Dirty water enters a lift-out filter basket through an upright throat in a pool cleaner's floor, and the joint between them has to be closed each time the basket is dropped in. The datum is a flat shoulder, 6 mm wide, round the throat, with a 1.25 mm fillet at the throat's foot. There the throat measures 134.6 x 26.6 mm outside, with corners of 4.4 mm, and it rises 17 mm higher. The basket's underside comes to rest 3 mm above the shoulder, or 2.4 mm when clogged. It meets the shoulder's outer 5 mm on three sides, and on one long side only with the edge of a 1.5 mm rib. Light springs under the basket lift it against the shut lid, which holds it down on the seal. The seal's push adds to theirs on the lid, so it may push back only softly. 60,000 a year, in chlorinated water.

The gap is flat and changes by 0.6 mm, and the seal must push back softly, which suits closed-cell foam better than solid rubber. Closed cells also keep it from soaking up dirty water. A flat ring needs no mould: it is cut from 4 mm sheet with a steel-rule die.

At 4 mm it is squeezed by a quarter in the 3 mm gap, and by 40 per cent when the clogged basket sinks. A soft grade of closed-cell sponge rubber takes 14 to 35 kPa for a quarter; on about 12 cm2 of contact that is 17 to 42 N. The basket weighs far less, so the lid does the squeezing, and a soft grade has to be ordered. It covers the shoulder's full 6 mm, so the narrow rib on the one side always lands on foam. Over the fillet the foam is squeezed somewhat harder.

The hole is 132 x 24 mm, about 2.6 mm smaller than the throat. The ring is stretched over it, is meant to stay there without glue when the basket is lifted out, and can be changed by hand. With a hole only half a millimetre smaller than the throat it isn't sure to stay: the stretch is less than 0.6 per cent, and a steel-rule die can miss by half a millimetre or more in foam, so a ring may lie loose and come out with the basket. The hole of 132 x 24 mm stretches it by 3 per cent, and by nearly 2 even if it is cut 1 mm too large. How well it recovers after a season under load is to be tested.

CAD program (CadQuery, mm):

```python
"""Throat gasket. Closed-cell foam between the throat's shoulder and the basket's floor."""

import cadquery as cq

THROAT_W = 130
THROAT_L = 22
GASKET_W = 6
GASKET_T = 4
GASKET_HOLE = (THROAT_W + 2, THROAT_L + 2, 4)  # width, length and corner: it is stretched over the throat, by 3 per cent

w, l, r = GASKET_HOLE
hole = cq.Workplane("XY").rect(w, l).extrude(GASKET_T).edges("|Z").fillet(r)
result = (
    cq.Workplane("XY")
    .rect(w + 2 * GASKET_W, l + 2 * GASKET_W)
    .extrude(GASKET_T)
    .edges("|Z")
    .fillet(r + GASKET_W)
    .cut(hole)
)
```
